Background: a robot's power, data and air connections sit together on one removable plate in the front of a cast hood.

Requirements, with the middle of the hood's opening as datum:
- The hood has an opening 136 wide and 74 high, and four M5 threads at 160 x 70 mm.
- Power socket: cut-out 108 x 35, four M4 screws at 130 x 32, flange 140 x 43.
- One data socket and one air coupling, each with an M20 x 1 thread and a hexagon 23 across flats.
- Nothing behind the plate may touch the hood's rim.
- Plugs are pulled by hand, and cables may be tugged with 300 N.
- Sockets must come off without reaching behind the plate.
- Dry indoor air; 300 a year.

Since no one can reach behind, every socket has to screw into the plate itself. That sets the thickness: 6 mm offers an M4 screw up to one and a half diameters of thread and an M20 x 1 socket six turns. S235 at that thickness is cheap, holds a thread, and barely bends under 300 N. The outline, 176 x 88 with round corners, and the power cut-out are laser-cut. The round holes are drilled, and those for the sockets tapped.

The opening is just high enough for two rows. I put the power socket 18 mm above the middle, so its cut-out ends 1.5 mm inside the rim. The two round sockets sit 22 below the middle and 50 apart. Their hexagons clear the power socket's flange by about 5 mm, and a spanner fits between them. Four 5.5 mm holes take the M5 screws. Paint keeps rust off.

The part in build123d (millimetres):

```python
"""Socket plate."""

import math
from typing import NamedTuple
from build123d import *

class Holes(NamedTuple):
    """Like holes. Each place lies on the face, z out of it. With a thread length, d is the thread's size."""
    places: list
    d: float
    depth: float
    thread: float = 0
    reamed: bool = False
    fine: float = 0

    @property
    def pitch(self):
        return self.fine or PITCH[self.d]

    @property
    def drill(self):
        return round(self.d - self.pitch + 0.01, 1) if self.thread else self.d


def grid_of(face, dx, dy):
    return [face * Pos(i * dx / 2, j * dy / 2) for i, j in ((-1, -1), (1, -1), (1, 1), (-1, 1))]


def lifted(places, by):
    return [place * Pos(0, 0, by) for place in places]


def level(z):
    return Pos(0, 0, z)


PITCH = {3: 0.5, 4: 0.7, 5: 0.8, 6: 1, 8: 1.25, 10: 1.5, 12: 1.75, 16: 2, 20: 2.5, 24: 3}
CLEAR = {3: 3.4, 4: 4.5, 5: 5.5, 6: 6.6, 8: 9, 10: 11, 12: 13.5, 16: 17.5, 20: 22, 24: 26}
SOCKET_PLATE = (176, 88)
SOCKET_SCREWS = grid_of(Pos(), 160, 70)
MOTOR_SOCKET_AT, MOTOR_SOCKET, DATA_SOCKET_AT, AIR_SOCKET_AT = Pos(0, 18), (108, 35), Pos(25, -22), Pos(-25, -22)
SOCKET_PITCH = (130, 32)
SOCKET_PLATE_T = 6
SOCKET_HOLES = [Holes(grid_of(MOTOR_SOCKET_AT * level(SOCKET_PLATE_T), *SOCKET_PITCH), 4, 10, 8), Holes(lifted([DATA_SOCKET_AT, AIR_SOCKET_AT], SOCKET_PLATE_T), 20, 11, 8, fine=1),
                Holes(lifted(SOCKET_SCREWS, SOCKET_PLATE_T), CLEAR[5], SOCKET_PLATE_T + 1)]
CUT = Mode.SUBTRACT


def polygon(points, place=Pos()):
    return Face(Wire.make_polygon(points)).moved(place)


def revolved(corners):
    """What a half section of (radius, height) sweeps about z."""
    return Solid.revolve(polygon([(r, 0, z) for r, z in corners]), 360, Axis.Z)


def drill(*groups):
    """Drills, and taps where the holes have a thread; blind holes end in the drill's point."""
    bores = []
    for holes in groups:
        r, point = holes.drill / 2, holes.drill / 2 / math.tan(math.radians(59))
        mouth = [(holes.d / 2, 0), (holes.d / 2, -holes.thread), (r, -holes.thread)] if holes.thread else [(r, 0)]
        bore = revolved([(0, 0), *mouth, (r, -holes.depth), (0, -holes.depth - point)])
        bores += [place * bore for place in holes.places]
    add(bores, mode=CUT)


def socket_plate_outline():
    with BuildSketch() as outline:
        RectangleRounded(*SOCKET_PLATE, 9)
        with Locations(MOTOR_SOCKET_AT):
            RectangleRounded(*MOTOR_SOCKET, 3, mode=CUT)
    return outline.sketch


with BuildPart() as plate:
    extrude(socket_plate_outline(), SOCKET_PLATE_T)
    drill(*SOCKET_HOLES)

result = plate.part
```
